- Bottom member of a boarded house wall that stands over an open passage, with nothing beneath it.
- Datum: the ground.
- Stiles 30 mm wide and 18 mm thick stand on each side, inner edges 404 mm apart. Their feet are at 484 mm, and a groove 8.2 mm wide and 10 mm deep runs their full length. A 3.5 x 45 mm screw comes through each stile from its outer edge, at 504 mm.
- 8 mm wall boards stand on it, in a groove; their lower edge is at 516 mm.
- Inside, a floor bearer 15 mm high and 15 mm thick is fixed to it, top at 503 mm, with 3 x 30 mm screws at mid-span and 150 mm to each side.
- Outside, a lid's end butts against it from 493 to 511 mm and must be covered.
- Load: 100 N on the floor's edge at mid-span.
- Outdoors; 5,000 a year.

This rail has to cover the lid's end, back the floor bearer and hold the boards. It starts level with the stiles' feet at 484 mm and ends at 524 mm, so it is 40 mm wide. The boards then sit 8 mm deep in a 10 mm groove, with 2 mm to swell.

It is spruce, 18 mm thick. If I count only the 30 mm below the groove, 100 N at mid-span gives 10,100 / 2,700 = 3.7 MPa.

The tenons are 8 mm thick and 9.5 mm long. The stiles' grooves run right through, so there are no round ends to hide and the tenons need no edge shoulders. A pilot in each end takes a screw through the stile.

Three 2.1 mm pilots on the inner face, 11.5 mm above the lower edge, take the bearer's screws. They are 15.5 mm deep and leave 2.5 mm of wood outside.

The part in CadQuery (millimetres):

```python
"""Left sill. y runs up from its lower edge, which lies 484 mm over the ground; the outer face is at +z."""

import cadquery as cq

BAR_W, BAR_T = 30, 18
TENON_T, FIT = 8, 0.2  # glued stub tenons, as thick as the boards
SLOT_W = TENON_T + FIT
DEEP = 10
DEPTH = 500
SILL = 512
SIDE_SILL = 524
LEFT_SILL_W = 40  # wide enough for the bearers
SIDE_W = DEPTH - 2 * BAR_T
END_PLAY = 0.5
PLY = 9
BEARER_T, BEARER_IN = 15, 6  # a bearer lies under each edge of the floor
BEARERS = {"Left bearer": (SIDE_W - 2 * BEARER_IN, 15, 150)}  # length, height and pitch of the screws
SCREWS = {"Frame screw": (3.5, 45), "Trim screw": (3, 30)}
PILOT_DRILL = {3.5: 2.5, 3: 2.1}
CORNER = (False, False, True)


def pilot(spots, screw, through):
    """Pilot holes along the normal of the workplane that holds the spots."""
    d, length = SCREWS[screw]
    return spots.circle(PILOT_DRILL[d] / 2).extrude(length - through + END_PLAY)


width = LEFT_SILL_W
length, tenon = SIDE_W - 2 * BAR_W, DEEP - END_PLAY

# Bar with a tenon at each end
bar = cq.Workplane("XY").box(length, width, BAR_T, centered=CORNER)
bar = bar.union(
    cq.Workplane("XY", origin=(-tenon, 0, 0)).box(length + 2 * tenon, width, TENON_T, centered=CORNER)
)

# Groove along the top edge, through the tenons
bar = bar.cut(
    cq.Workplane("XY", origin=(-DEEP, width - DEEP, 0)).box(length + 2 * DEEP, DEEP, SLOT_W, centered=CORNER)
)

# Frame screws in the ends
for x, inward in ((-tenon, 1), (length + tenon, -1)):
    end = cq.Workplane(cq.Plane(origin=(x, width / 2, 0), xDir=(0, 1, 0), normal=(inward, 0, 0)))
    bar = bar.cut(pilot(end, "Frame screw", BAR_W - tenon))

# Bearer screws in the inner face
_, bearer_h, pitch = BEARERS["Left bearer"]
bearer_y = SILL - PLY - bearer_h / 2 - (SIDE_SILL - width)
seat = cq.Workplane("XY", origin=(SIDE_W / 2 - BAR_W, bearer_y, -BAR_T / 2))
bar = bar.cut(pilot(seat.rarray(pitch, 1, 3, 1), "Trim screw", BEARER_T))

result = bar
```
